Covering the front half of a restaurant robot's base, this skin keeps spills off the electronics and must slide off forward for service without removing the lidar. With z from the floor and x, y from the middle of the drive axle, forward negative, it screws to a plate at z 200 with M4 at (±155, -70) and (±155, -160); the lidar, 76 mm across, stands at (0, -160) up to z 242, the battery lifts out inside x ±100 behind y -72, two deck legs of 17 mm pass down at (±90, -100), and a deck lies over its top from z 220. Ahead and below, a bumper with its top at z 86 slides 8 mm back under the edge, the arch's feet and cables need everything behind y -38, a rubber gutter on each side, from x ±186 to ±222, roofs that gap and stands on this skin's top as far forward as y -45, and the base may be 600 mm wide and long at most; 1,500 a year, wiped down daily.

The skin curves two ways, has screw seats inside and is always in view, so it is moulded in black ABS with 3 mm walls. It draws straight up: the sides lean in from half width 246 mm at z 87 to 244 mm at z 177, then a rounded shoulder runs to the flat top at z 220.

Four recessed seats stand on the steel plate, so the M4 heads sink below the surface. The top has a bay round the lidar that is open to the rear. That is what lets the shell slide off forward, and the same opening clears the battery.

A kerb 4 mm high follows this open edge out to x ±194, where the gutters carry it on, and collars of the same height ring the holes for the deck's legs and the four screw recesses. Liquid on the top therefore runs outward, not in. Without a collar each recess would be a cup 17 mm deep, open flush in the flat top, where liquid could stand and seep past the screw to the plate. The moulding is fed on a small pad that the deck hides.

The model, in FreeCAD:

```python
"""Front base shell."""

import math

import FreeCAD as App
import Part
from FreeCAD import Vector

LEAN = 1
WALL = 3
DRAFT = 1
BASE_BOW = 850
BASE_WALL = [(87, 246, 260.5, 109), (177, 244, 257, 107)]
BASE_SHOULDER = [BASE_WALL[-1], (193, 238, 247, 101), (208, 229, 230, 90), (220, 219, 215, 80)]
BASE_GAP = 38  # the shell stops this far ahead of the axle, clear of the arch's feet and cables
BATTERY_NOTCH = (100, 72)
KERB_W = 2.5
KERB_H = 4
KERB_END = 194
LEG_HOLE = 20
SHELL_SCREWS = [(x, y) for x in (-155, 155) for y in (-70, -160)]
DECK_SCREWS = [(x, y) for x in (-90, 90) for y in (-100, 100)]
TOP_Z = 197
TOP_T = 3
LIDAR_Y = -160
LIDAR_D = 76
CLEAR = {2: 2.4, 3: 3.4, 3.5: 4, 4: 4.5, 5: 5.5, 6: 6.6}
SIDES = (-1, 1)
BASE_TOP = BASE_SHOULDER[-1][0]
TOP_FACE = TOP_Z + TOP_T
SHELL_GATE = (60, -100, BASE_TOP + KERB_H)


def make_wire(paths):
    """A wire of lines (two points) and arcs (three points)."""
    return Part.Wire([Part.Arc(*p).toShape() if len(p) == 3 else Part.makeLine(*p) for p in paths])


def plan(z, w, l, r, bow=BASE_BOW):
    """Straight sides, bowed ends and round corners."""
    a = math.asin((w - r) / (bow - r))
    x, y, side = bow * math.sin(a), l - bow * (1 - math.cos(a)), l - bow + (bow - r) * math.cos(a)
    m = (math.pi / 2 - a) / 2
    mx, my = w - r + r * math.cos(m), side + r * math.sin(m)
    paths = []
    for s in SIDES:
        paths += [
            (Vector(s * w, -s * side, z), Vector(s * w, s * side, z)),
            (Vector(s * w, s * side, z), Vector(s * mx, s * my, z), Vector(s * x, s * y, z)),
            (Vector(s * x, s * y, z), Vector(0, s * l, z), Vector(-s * x, s * y, z)),
            (Vector(-s * x, s * y, z), Vector(-s * mx, s * my, z), Vector(-s * w, s * side, z)),
        ]
    return make_wire(paths)


def stack(rows):
    """A body through rows of plans."""
    return Part.makeLoft([plan(*row) for row in rows], True, False, False, 8)


def peg(d, length, x, y, z, up=1, draft=DRAFT):
    """A boss or core pin that widens up or down from its tip."""
    return Part.makeCone(d / 2, d / 2 + length * math.tan(math.radians(draft)), length, Vector(x, y, z), Vector(0, 0, up))


def well(length, screw, x, y, z, d=9, floor=WALL):
    """The recess and hole for a sunk screw, from the far face of its floor."""
    return [peg(d, length, x, y, z + floor), peg(CLEAR[screw], floor + 1, x, y, z - 0.5)]


def base_body():
    (low, *wide), (crease, *narrow) = BASE_WALL
    inner = [(crease - 1, *(size - WALL for size in narrow)), *((z - 2, w - 2.3, l - 2.2, r - 2.2) for z, w, l, r in BASE_SHOULDER[1:-1])]
    shell = stack(BASE_WALL).fuse(stack(BASE_SHOULDER))
    shell = shell.cut(stack([(low - 1, *(size - WALL for size in wide)), inner[0]]))
    shell = shell.cut(stack([*inner, (BASE_TOP - WALL, *(size - 1.2 for size in BASE_SHOULDER[-1][1:]))]))
    kerb_top = BASE_TOP + KERB_H
    bosses, holes = [], []
    for x, y in SHELL_SCREWS:
        bosses.append(peg(15, KERB_H + 1, x, y, kerb_top, -1))  # collars, which keep spills out of the screw recesses
        bosses.append(peg(14, BASE_TOP - TOP_FACE - 1, x, y, TOP_FACE))
        holes += well(kerb_top - TOP_FACE, 4, x, y, TOP_FACE)
    for x, y in DECK_SCREWS:
        if y < 0:  # collars, where the deck's legs pass
            bosses.append(peg(LEG_HOLE + 2 * KERB_W, KERB_H + 1, x, y, kerb_top, -1))
            holes.append(peg(LEG_HOLE, 4 * WALL, x, y, kerb_top + 1, -1))
    # a hollow pad for the sprue
    x, y, z = SHELL_GATE
    bosses.append(peg(16, KERB_H + 1, x, y, z, -1, 10))
    holes.append(peg(11, KERB_H + 1, x, y, z - WALL, -1, 10))
    return shell.multiFuse(bosses).cut(holes).removeSplitter()


def top_opening(z, inset, kerb=False):
    """What is cut from a base shell's top: the battery's way out, and a bay that lets the front shell slide off past the lidar.

    With a kerb, the outline of the kerb around it. Inner corners are rounded by the inset.
    """
    more = KERB_W if kerb else 0
    x, y = (size + more for size in BATTERY_NOTCH)
    r = LIDAR_D / 2 + 1 + more
    flare, slant = math.radians(3), math.atan(1 / 3)

    def corner(px, py, a):
        return tuple(
            Vector(px - inset * math.cos(t), py + inset * math.sin(t), z)
            for t in (a, (a + math.pi / 2) / 2, math.pi / 2)
        )

    bay = Vector((r - inset) * math.cos(flare), LIDAR_Y - (r - inset) * math.sin(flare), z)
    mouth = corner((r - (y + LIDAR_Y) * math.sin(flare)) / math.cos(flare), -y, flare)
    edge = x - inset / math.cos(slant)
    notch = Vector(edge + inset / 3, inset - y, z)
    right = [(bay, mouth[0]), mouth, (mouth[2], notch)]
    if kerb:
        front = BASE_GAP + KERB_W
        bend = corner(x + (y - front) / 3, -front, slant)
        end = Vector(KERB_END - inset, inset - front, z)
        back = Vector(KERB_END - inset, 0, z)
        right += [(notch, bend[0]), bend, (bend[2], end), (end, back)]
    else:
        back = Vector(edge + y / 3, 0, z)
        right.append((notch, back))
    left = [tuple(Vector(-p.x, p.y, p.z) for p in reversed(path)) for path in reversed(right)]
    arc = (left[-1][-1], Vector(0, LIDAR_Y - r + inset, z), bay)
    return make_wire([*right, (back, left[0][0]), *left, arc])


def tapered_opening(z, height, taper, kerb=False):
    """The opening or its kerb, narrowing upward from its full size at z."""
    slope = math.tan(math.radians(taper))
    # the lower section lies just above z, where the inner corners already have a radius
    return Part.makeLoft([top_opening(z + h, h * slope, kerb) for h in (0.8, height)], True, True)


shell = base_body()

# a kerb along the open edge turns spills outward; the gutters carry it on to the sides
shell = shell.fuse(tapered_opening(BASE_TOP - 1, KERB_H + 1, 3, kerb=True)).removeSplitter()

behind = Part.makeBox(600, 400, 300, Vector(-300, -BASE_GAP, 0))
behind.rotate(Vector(0, -BASE_GAP, BASE_TOP), Vector(1, 0, 0), -LEAN)
shell = shell.cut(behind)

shell = shell.cut(tapered_opening(BASE_TOP - 2 * WALL, 4 * WALL, DRAFT))

result = shell.removeSplitter()
Part.show(result)
```
